A plastic track sprocket has to be driven by, and hang on, a gear motor's shaft. This part joins them. Distances run outward from the motor's mounting face.

- Shaft: 5 mm, ends at 13, with a flat 2 mm from its axis from 3 to 13.
- The frame's side face lies at 1.9; the part turns beside it and must not touch.
- Sprocket: its boss begins at 20.1. In it is a socket for a 7 mm round with two flats 5.5 apart, with its floor at 28.1.
- An M3 x 8 screw clamps the sprocket from outside; its tip reaches in to 23.1.
- The part must also set the sprocket's distance from the motor.
- Torque 0.16 N m at stall, both ways; 8 N across the axis, 27 mm outside the start of the boss.
- It must come off with a hex key.
- 6,000 a year.

The part is round apart from two flats, so it is turned from 6061-T6 bar and the flats are milled.

The body is 11 mm across. Round a 5 mm bore that leaves 3 mm of wall, enough thread for an M3 set screw on the shaft's flat. At 0.16 N m the screw's tip, about 1 mm in radius, has to resist about 160 N.

The bore is 9.9 mm deep with a flat floor. Pushed home on the shaft's end, it places the sprocket without measuring and leaves 1.2 mm to the frame.

The spigot is 8 mm long and reaches the socket's floor, so the end screw clamps plastic against metal and does not stretch the socket. Its M3 thread is 7 mm deep, and the screw uses 5 mm of it. The tap drill runs on into the bore, so the tap has room for chips.

The model, in CadQuery:

```python
"""Coupling. z runs outward from the end that faces the frame, which lies 3.1 outside the motor's mounting face.

Names in _X are distances from the vehicle's middle; BOSS_Z and FLOOR_Z run outward from SPROCKET_X.
"""

import cadquery as cq

CHAMFER = 0.4
SPROCKET_X = 53.2
BOSS_Z = 3
FLOOR_Z = 11
M3_TAP_DRILL = 2.5
SHEET_T = 1.9
TAB_X = 38
SHAFT_D = 5
SHAFT_L = 13
MOTOR_X = TAB_X - SHEET_T
COUPLING_D, COUPLING_L = 11, 17
SPIGOT_D, SPIGOT_AF = 7, 5.5
SPIGOT_L = FLOOR_Z - BOSS_Z  # it reaches the socket's floor, so the screw clamps through solid plastic
SET_SCREW_Z, TAP_L = 3.4, 7
COUPLING_X = SPROCKET_X + BOSS_Z - COUPLING_L
COUPLING_BORE_L = MOTOR_X + SHAFT_L - COUPLING_X  # its flat floor stops on the shaft's end, which sets the sprocket's distance from the motor


def turned(*points):
    """Revolves an outline of (r, z) about z."""
    return cq.Workplane("XZ").polyline(points).close().revolve(360, (0, 0, 0), (0, 1, 0))


top, r = COUPLING_L + SPIGOT_L, COUPLING_D / 2

body = turned((0, 0), (r - CHAMFER, 0), (r, CHAMFER), (r, COUPLING_L - CHAMFER), (r - CHAMFER, COUPLING_L), (SPIGOT_D / 2, COUPLING_L),
              (SPIGOT_D / 2, top - CHAMFER), (SPIGOT_D / 2 - CHAMFER, top), (0, top))
bore = turned((0, 0), (SHAFT_D / 2 + CHAMFER, 0), (SHAFT_D / 2, CHAMFER), (SHAFT_D / 2, COUPLING_BORE_L), (0, COUPLING_BORE_L))
tap_drill = cq.Workplane("XY").circle(M3_TAP_DRILL / 2).extrude(top)
screw_hole = cq.Workplane("XY", origin=(0, 0, top - TAP_L)).circle(3 / 2).extrude(TAP_L)
flats = (
    cq.Workplane("XY", origin=(0, 0, COUPLING_L))
    .pushPoints([(side * (SPIGOT_AF + r) / 2, 0) for side in (1, -1)])
    .rect(r, 2 * r)
    .extrude(SPIGOT_L)
)
set_screw = cq.Workplane("XZ").center(0, SET_SCREW_Z).circle(3 / 2).extrude(r)

result = body.cut(bore).cut(tap_drill).cut(screw_hole).cut(flats).cut(set_screw)
```
